Six M16 screws hold a clamp's outrigger to the outside of a 10 mm aluminium wall. I need something under their heads on the inside, to spread the pull and bring it to a cross tie that is welded to the same wall.

Take the tie's axis as datum, y rearward and z up. The tie is a 60 mm square tube. The screws stand at y = -60, 75 and 210, each at z = 5 and 65. Leave 10 mm round the tube for its weld. The part goes in after the frame is welded, from inside and above.

A post ends at y = -100 and a web starts at y = 305; the roof is at z = 210. The outrigger pulls outward with up to 40 kN in all, most of it on the front pair. Sea water floods the space. Quantity: 24 a year.

The wall alone is thin for 40 kN under six screw heads, and the tie that should take the pull stands between the screws. So one plate gathers all six heads and straddles the tie.

It is 20 mm 6061-T6, 325 x 120 mm, reaching from y = -90 to 235. That stays 10 mm clear of the post. A notch 80 mm wide, open at the bottom, leaves 10 mm on both sides of the tube and above it for the weld. Because it is open, the plate drops over the tie after welding. A closed hole couldn't pass it. Above the notch a bridge 55 mm deep joins the front pair of screws to the other four.

Plasma cutting gives the outline, and the six 17.5 mm holes are drilled. All corners have a 10 mm radius, including those inside the notch, where a sharp one would raise the stress. The plate is flat and symmetrical through its thickness, so it fits either side of the frame.

The model, in CadQuery:

```python
"""Backing plate. Lies flat: its x is the brief's y, its y the brief's z, and the tie's axis is at x = 145, y = 600. Under the six screws' heads it straddles the tie, and brings their pull up to the tie's weld."""

import cadquery as cq

CLEAR = {6: 6.6, 8: 9, 10: 11, 12: 13.5, 16: 17.5}
HEAVY_T = 20
TIE = 60
SADDLE_TIE = (145, 600)
CLAMP_Z = 635
ROOT_SCREWS = [(y, CLAMP_Z + dz) for y in (85, 220, 355) for dz in (-30, 30)]
BACKING_Y, BACKING_H, BACKING_R, WELD_ROOM = (55, 380), 120, 10, 10

(front, rear), (y, z), half, r = BACKING_Y, SADDLE_TIE, TIE / 2 + WELD_ROOM, BACKING_R
low, high = CLAMP_Z - BACKING_H / 2, CLAMP_Z + BACKING_H / 2
notch = [(y - half, low), (y - half, z + half), (y + half, z + half), (y + half, low)]
plate = (
    cq.Workplane("XY")
    .polyline([(front, low), *notch, (rear, low), (rear, high), (front, high)])
    .close()
    .extrude(HEAVY_T)
    .edges("|Z")
    .fillet(r)
    .faces(">Z")
    .workplane(origin=(0, 0, HEAVY_T))
    .pushPoints(ROOT_SCREWS)
    .hole(CLEAR[16])
)

result = plate
```
